This is the back half of the robot's head. It carries the speaker and half of the neck. Heights are above the top of the torso's neck shelf; depths run back from the seam with the face half.

- Face half: outline 36 mm wide, up to about 40 high. One 2 x 8 mm tapping screw from behind at height 33.4, in a post with a 3.4 mm spigot; two 2.2 mm pegs at ±10.8, height 6.
- Torso: shelf 1.4 mm thick with a 12.2 mm hole, split through the hole's middle between the chest and back shells, which close round the finished neck. The head turns ±30° by hand and must stay where it is put, by a 12 x 1.5 mm rubber ring on the shelf.
- Stops: two ribs under the shelf, 7.1 mm either side of the middle, starting 6.5 deep.
- Speaker: 20 mm across, front at depth 13.5, height 16.
- Five 0.7 mm wires pass down the neck.

A child may twist the head with 0.34 N m. 60,000 a year.

The torso's shells close round the neck, so the shelf is trapped without any clip. Half a neck on each head half lets its groove and bore draw from the mould without a slide. A 12 mm journal runs in the hole, a 16 mm flange lies under the shelf, and a collar 1.2 mm above it squeezes the 1.5 mm ring for friction. A 9 mm bore passes the wires and leaves a 1.5 mm wall.

Only this half has the stop lug, 4.2 mm wide and 1.1 mm thick, reaching 10.5 mm from the axis. At 30° its tip meets a rib with a lever arm of 8 mm, so 0.34 N m becomes 42 N. That bends the lug's root to about 32 MPa, against roughly 40 for ABS, so it needs a test.

The speaker lies in a ring 1.6 mm deep, behind thirteen holes of 1.7 mm. The screw's head sits in a deep well, and two holes take the face's pegs.

The half is injection moulded in black ABS with 1.6 mm walls, and draws straight back from the seam.

CAD program (build123d, mm):

```python
"""Head rear. u (x) runs across and v (y) up, with the top of the torso's neck shelf at v = 211; h (z) is the depth from the seam, along the mould's pull.
The half is drawn toward +z and mirrored at the end, so that its back lies toward -z."""

import math
from build123d import *

WALL = 1.5
DRAFT = 1.0
BOSS_DRAFT = 0.6
FACETED = (0.2, 0.74, 0.1, 0.18, 0.06)
ROUNDED = (0.12, 0.66, 0.55, 0.42, 0.2)
DOMED = (0.06, 0.62, 1, 0.5, 0.8)
RELIEF, SEAM = 0.4, 0.7  # depth of grooves and panels, and width of a false seam


def both_sides(rows):
    """An outline that is symmetric about u = 0, from its rows or corners on the right."""
    return rows + [tuple(-x if k in (0, 2) else x for k, x in enumerate(r)) for r in reversed(rows) if r[0]]


HEAD_ROWS = {True: both_sides([(13.4, 212.5, 8, 213.6, 3), (16.8, 223, 10.5, 222, 8), (18.4, 245, 11.5, 237, 4), (0, 253.4, 0, 241, 9)]),
             False: both_sides([(13.4, 212.5, 6, 216.5, 3), (16.8, 223, 8, 222, 8), (18.4, 245, 7.5, 231.5, 4), (0, 253.4, 0, 234.5, 9)])}
HEAD_DEPTH = {True: ((216, 19.6), (238, 21.6)), False: ((216, 20.4), (232, 21.4))}
FACE_OUTLINE, FACE_BORDER = both_sides([(6.6, 215.8), (14.2, 231), (11.8, 240), (0, 231.4)]), 0.55  # the face is sunk, and its border deeper
TEMPLE_TOP, TEMPLE_DEPTH, HEAD_CREASE = 238, 10.5, 224
HEAD_SCREW, HEAD_PEGS = (0, 244.4), [(10.8, 217), (-10.8, 217)]
SOUND_AT, SOUND_HOLE = (0, 227), 1.7
NECK, NECK_BORE, NECK_FLANGE, NECK_LUG, NECK_FLOOR = 12, 9, 16, (2.1, 10.5), 211
RING_SQUEEZED = 1.2
SCREW_LENGTH = 8
PILOT = 1.6
SCREW_HOLE = 2.3
VISOR_PILOT = 1.7  # wider in polycarbonate, which cracks round a tight screw
POST, SPIGOT, WELL, WELL_BORE, WELL_FLOOR, DOWEL = 4.4, 3.4, 6.7, 4.3, 2.6, 2.2
EYE_H = 9.5
EYE_THICK = 1
EYE_SCREWS = [(0, 236.4), (0, 230)]
SPEAKER = 20
SPEAKER_H = 13.5


def turn(point, angle, about=(0, 0)):
    c, s = math.cos(math.radians(angle)), math.sin(math.radians(angle))
    return about[0] + point[0] * c - point[1] * s, about[1] + point[0] * s + point[1] * c


def shifted(point, by):
    return point[0] + by[0], point[1] + by[1]


def depth_at(depth, v):
    if not isinstance(depth, tuple):
        return depth
    (v0, h0), (v1, h1) = depth
    return h0 + (h1 - h0) * (v - v0) / (v1 - v0)


def inward(points):
    """At each corner of an outline, the move that takes both of its edges inward by 1."""
    way = math.copysign(1, sum(a[0] * b[1] - a[1] * b[0] for a, b in zip(points, points[1:] + points[:1])))
    normals = [Vector(a[1] - b[1], b[0] - a[0]).normalized() * way for a, b in zip(points, points[1:] + points[:1])]
    return [(m + n) / (1 + m.dot(n)) for m, n in zip(normals[-1:] + normals, normals)]


def spans(shares, count):
    """Straight runs and blends along a chain of corners, each as its control points (corner, share of the way to the next)."""
    runs = []
    for k, (start, end) in enumerate(shares):
        if start + end < 0.999:
            runs.append([(k, start), (k, 1 - end)])
        if k + 1 < count or len(shares) == count:
            runs.append([(k, 1 - end), (k, 1), ((k + 1) % count, shares[(k + 1) % len(shares)][0])])
    return runs


def skin(rows, depth, style=FACETED, wall=0.0, base=0.0):
    """A half body lofted from its seam to its side face, with every edge blended. With wall: the room inside it."""
    lean, knee, below, above, crown = style
    rim, face = [r[:2] for r in rows], [r[2:4] for r in rows]
    belt = [(a[0] + lean * (b[0] - a[0]), a[1] + lean * (b[1] - a[1])) for a, b in zip(rim, face)]
    rings = [[], [], []]
    for a, b, c, ma, mb, mc in zip(rim, belt, face, inward(rim), inward(belt), inward(face)):
        low, top = depth_at(base, a[1]), depth_at(depth, c[1])
        run = (Vector(c) - Vector(a)).dot(ma.normalized()) / ma.length
        first, second = math.atan2(run * lean, knee * (top - low)), math.atan2(run * (1 - lean), (1 - knee) * (top - low))
        mitre = wall / math.cos((second - first) / 2)
        a = Vector(a) + ma * (wall / math.cos(first))
        b = Vector(b) + mb * (mitre * math.cos((first + second) / 2))
        c = Vector(c) + mc * (wall * math.tan(math.pi / 4 - second / 2))
        rings[0].append(a + Vector(0, 0, depth_at(base, a.Y)))
        rings[1].append(b + Vector(0, 0, low + knee * (top - low) - mitre * math.sin((first + second) / 2)))
        rings[2].append(c + Vector(0, 0, depth_at(depth, c.Y) - wall))
    middle = sum(rings[2], Vector()) / len(rows)
    rings.append([p + (middle - p) * crown for p in rings[2]])
    shares = []
    for a, b in zip(rows, rows[1:] + rows[:1]):
        length = max(math.dist(a[:2], b[:2]), a[4] + b[4])
        length = a[4] + b[4] if a[4] + b[4] > 0.85 * length else length
        shares.append((a[4] / length, b[4] / length))

    def point(ring, corner):
        (i, s), (k, t) = ring, corner
        a, b = (r[k] + (r[(k + 1) % len(r)] - r[k]) * t for r in rings[i:i + 2])
        return a + (b - a) * s

    around, upward = spans(shares, len(rows)), spans([(0, below), (above, above), (1, 0)], 3)[:-1]
    faces = [Face.make_bezier_surface([[point(r, c) for c in run] for r in rise]) for run in around for rise in upward]
    for ring in ((0, 0), (2, 1)):
        faces.append(Face(Wire([Edge.make_bezier(*(point(ring, c) for c in run)) for run in around])))
    return Solid(Shell(faces)).fix()


def peg(at, d, h0, h1, draft=DRAFT):
    """A round form, d across at h0, that narrows toward h1 by its draft (or widens, if that is negative)."""
    plane, length = Plane((*at, h0), x_dir=(0.6, 0.8, 0), z_dir=(0, 0, math.copysign(1, h1 - h0))), abs(h1 - h0)
    return Solid.make_cone(d / 2, d / 2 - length * math.tan(math.radians(draft)), length, plane) if draft else Solid.make_cylinder(d / 2, length, plane)


def inset(points, by):
    return [(p[0] + m.X * by, p[1] + m.Y * by) for p, m in zip(points, inward(points))]


def prism(points, h0, h1, draft=DRAFT, radius=0.0):
    """An outline at h0 with rounded corners, drawn to h1 with its draft."""
    wires = []
    for h, by in ((h0, 0), (h1, abs(h1 - h0) * math.tan(math.radians(draft)))):
        wire = Wire.make_polygon([(*p, h) for p in inset(points, by)])
        wires.append(wire.fillet_2d(radius - by, wire.vertices()) if radius else wire)
    return Solid.make_loft(wires, ruled=True)


def box(u0, u1, v0, v1):
    return [(u0, v0), (u1, v0), (u1, v1), (u0, v1)]


def turned(profile, at=(0, 0)):
    """A profile (radius, h) revolved about the pull."""
    outline = Face(Wire.make_polygon([(at[0] + 0.6 * r, at[1] + 0.8 * r, h) for r, h in profile]))
    return Solid.revolve(outline, 360, Axis((*at, 0), (0, 0, 1)))


def lying(profile, at, angle):
    """The upper half of a profile (along, radius) revolved about an axis in the seam, through at and at that angle to u."""
    outline = Face(Wire.make_polygon([turn(p, angle, at) for p in [(profile[0][0], 0), *profile, (profile[-1][0], 0)]]))
    return Solid.revolve(outline, 180, Axis((*at, 0), (*turn((1, 0), angle), 0)))


def half_bore(d, start, end, at, angle):
    return lying([(start, d / 2), (end, d / 2)], at, angle)


def bosses(places, screwed, start=0.0):
    return [peg(at, WELL if screwed else POST, start, 30, -BOSS_DRAFT) for at in places]


def spigots(places, d=SPIGOT, root=0.0, long=0.8):
    return [turned([(0, root + 0.5), (d / 2, root + 0.5), (d / 2 - 0.02, root - long + 0.3), (d / 2 - 0.2, root - long), (0, root - long)], at) for at in places]


def pilot(at, mouth, end, d=PILOT):
    """A cored hole for a screw that cuts its own thread."""
    way = math.copysign(1, end - mouth)
    return peg(at, d + 0.06, mouth - 0.2 * way, end, BOSS_DRAFT)


def screw_ways(places, screwed, deep=6.0, d=PILOT):
    if screwed:
        seat, hole, head = SPIGOT / 2 + 0.03, SCREW_HOLE / 2, WELL_BORE / 2
        return [turned([(0, -0.05), (seat + 0.35, -0.05), (seat, 0.3), (seat, 0.9), (hole, 0.9), (hole + 0.02, WELL_FLOOR), (head, WELL_FLOOR), (head + 0.3, 30), (0, 30)], at) for at in places]
    return [pilot(at, -1.2, deep, d) for at in places]


def dowels(places):
    return [turned([(0, 0.5), (DOWEL / 2, 0.5), (DOWEL / 2, -1.9), (DOWEL / 2 - 0.3, -2.3), (0, -2.3)], at) for at in places]


def dowel_holes(places, deep=4.0):
    r = DOWEL / 2 + 0.1
    return [turned([(0, -0.05), (r + 0.25, -0.05), (r, 0.25), (r - deep / 100, deep), (0, deep)], at) for at in places]


def head_half(front):
    rows, depth = HEAD_ROWS[front], HEAD_DEPTH[front]
    low, high, seat = NECK_FLOOR - 2.9, NECK_FLOOR - 1.47, NECK_FLOOR + RING_SQUEEZED  # the flange under the torso's shelf, and the friction ring on it
    inner = [*bosses([HEAD_SCREW], not front), *bosses(HEAD_PEGS, False)]
    with BuildPart() as half:
        add(skin(rows, depth, DOMED))
        if front:
            face = prism(inset(FACE_OUTLINE, SEAM), 11, 26, DRAFT, 1.3) & skin(rows, depth, DOMED, RELIEF / 2)
            add(prism(FACE_OUTLINE, 12, 25, -DRAFT, 2) - [face, skin(rows, depth, DOMED, FACE_BORDER)], mode=Mode.SUBTRACT)
            inner += bosses(EYE_SCREWS, False, EYE_H + EYE_THICK)
        else:
            add(prism(box(-20, 20, HEAD_CREASE - SEAM / 2, HEAD_CREASE + SEAM / 2), TEMPLE_DEPTH - 1, 25, -DRAFT) - skin(rows, depth, DOMED, RELIEF * 0.75), mode=Mode.SUBTRACT)
            temple = [(-20, TEMPLE_TOP), (20, TEMPLE_TOP), (20, 214.5), (-20, 214.5)]
            add(skin(rows, depth, DOMED, -RELIEF * 0.75) & skin([(*a, b[0], b[1] - 4 * (a[1] == TEMPLE_TOP), 0.5) for a, b in zip(temple, inset(temple, 1))], TEMPLE_DEPTH, ROUNDED))
            r = SPEAKER / 2
            inner.append(turned([(r + 0.1, SPEAKER_H - 1.6), (r + 1.2, SPEAKER_H - 1.6), (r + 1.4, 25), (r - 1.7, 25), (r - 1.5, SPEAKER_H), (r + 0.07, SPEAKER_H)], SOUND_AT))
        add(lying([(low - 0.08, 1), (low, NECK_FLANGE / 2), (high - 0.05, NECK_FLANGE / 2), (high, NECK / 2), (seat - 0.04, NECK / 2), (seat, NECK_FLANGE / 2), (seat + 1.2, NECK_FLANGE / 2)], (0, 0), 90))
        add(skin(rows, depth, DOMED, WALL + 0.1) - inner, mode=Mode.SUBTRACT)
        if front:
            add(spigots([HEAD_SCREW]) + dowels(HEAD_PEGS))
            holes = [*screw_ways([HEAD_SCREW], False, 9, VISOR_PILOT), *(pilot(at, EYE_H + EYE_THICK, EYE_H + SCREW_LENGTH + 0.7, VISOR_PILOT) for at in EYE_SCREWS)]
        else:
            add(prism(box(-NECK_LUG[0], NECK_LUG[0], low + 0.18, high - 0.1), 6, NECK_LUG[1], BOSS_DRAFT))
            spots = [(0, 0), *(turn((4.2, 0), 90 * k) for k in range(4)), *(turn((7.3, 0), 45 * k) for k in range(8))]
            holes = [*screw_ways([HEAD_SCREW], True), *dowel_holes(HEAD_PEGS), *(peg(shifted(SOUND_AT, p), SOUND_HOLE, SPEAKER_H, 25, 0) for p in spots)]
        add([*holes, half_bore(NECK_BORE, low - 1, NECK_FLOOR + 4, (0, 0), 90)], mode=Mode.SUBTRACT)
    return half.part


part = head_half(False)

result = mirror(part, Plane.XY)
```
